Four leads and an air tube, up to 4 mm thick each, pass through the middle of a hollow wrist reducer, and something has to keep them off the parts that spin and out of the grease. Heights run down from the reducer's output face.

The output has a seat, Ø28.2 and 2 mm deep, over a Ø19.2 hole; the hand's flat face closes the seat, and a 25 × 1.5 O-ring is to seal in it. Below, the input shaft turns round the leads at up to 2760 rpm with a Ø21 bore. Then comes a fixed wall whose shaft seal, for 19 mm, lies between 49.5 and 53.5 mm; the wall ends at 56.5 mm. The part turns with the output, at 207°/s against that seal. We make 400 robots a year with one in each.

The seal sets the outside at Ø19, which leaves 1 mm to the spinning shaft. A 1.5 mm wall gives a 16 mm bore for the five lines. Turned acetal is stiff enough at that wall, slides well under leads that twist, and stands grease. Against the seal it moves at only 0.03 m/s, so a plastic surface will do.

The tube hangs from a 2 mm flange that fills the seat's depth, so the hand's face holds it without screws. The flange is Ø25.8. Between it and the Ø28.2 seat there is 1.2 mm for the 1.5 mm cord, a squeeze of 20%, and this stops grease from creeping into the hand. A small taper on the flange's lower edge lets it enter the ring without cutting it.

At 58.5 mm long, it ends 2 mm beyond the wall. Both ends of the bore are chamfered, because the leads bend there.

The lower end must also enter the shaft seal, and it comes from the grease side, to which the lip points. The free lip is about 1 mm smaller than the 19 mm tube, and a plain chamfer of 0.3 mm, which leaves Ø18.4, could fold it back. So the outer edge has a taper 0.7 mm deep and 2 mm long, down to Ø17.6. The taper starts 3 mm beyond the seal, so the lip runs on the full 19 mm, and a flat 0.3 mm wide is left between it and the bore's chamfer.

CAD program (FreeCAD, mm):

```python
"""Wrist cable sleeve."""

import FreeCAD as App
import Part
from FreeCAD import Vector

LEAD = 0.5
CORD = 2
GROOVE_DEPTH = 1.6
J5_LENGTH = 39
GUARD_R = 9.5
GUARD_BORE_R = 8
GUARD_FLANGE = 2
J5_AT = 10
CABLE_FLOOR = -7.5
J5_GUARD_RING_R, J5_GUARD_CORD, J5_GUARD_LEAD = 13.5, 1.5, (0.3, 0.85)  # the J5 sleeve's flange enters an O-ring in the reducer's seat, which keeps the gears' grease out of the hand
J5_GUARD_TIP = (0.7, 2)  # the taper on the sleeve's lower end, which opens the shaft seal's lip


def about_z(points):
    """A half section (r, z), to revolve about Z."""
    vectors = [Vector(r, 0, z) for r, z in points]
    return Part.Face(Part.makePolygon(vectors + vectors[:1]))


def sleeve_section(bore, r, flange_r, flange, length, lead, tip):
    """A cable sleeve that hangs from its flange at z = 0; lead: the depth and length of a lead-in on the flange's rim; tip: those of a taper on the lower end."""
    rim = [(flange_r, lead[1] - flange), (flange_r - lead[0], -flange)]
    end = [(r, tip[1] - length), (r - tip[0], -length)]
    return [(bore, -0.8), (bore + 0.8, 0), (flange_r, 0), *rim, (r, -flange), *end, (bore + LEAD, -length), (bore, LEAD - length)]


J5_GUARD_LENGTH = J5_LENGTH + J5_AT - CABLE_FLOOR + 2
J5_GUARD_FLANGE_R = J5_GUARD_RING_R - GROOVE_DEPTH / 2 * J5_GUARD_CORD / CORD
J5_GUARD_SECTION = sleeve_section(GUARD_BORE_R, GUARD_R, J5_GUARD_FLANGE_R, GUARD_FLANGE, J5_GUARD_LENGTH, J5_GUARD_LEAD, J5_GUARD_TIP)

result = about_z(J5_GUARD_SECTION).revolve(Vector(0, 0, 0), Vector(0, 0, 1), 360)
Part.show(result)
```
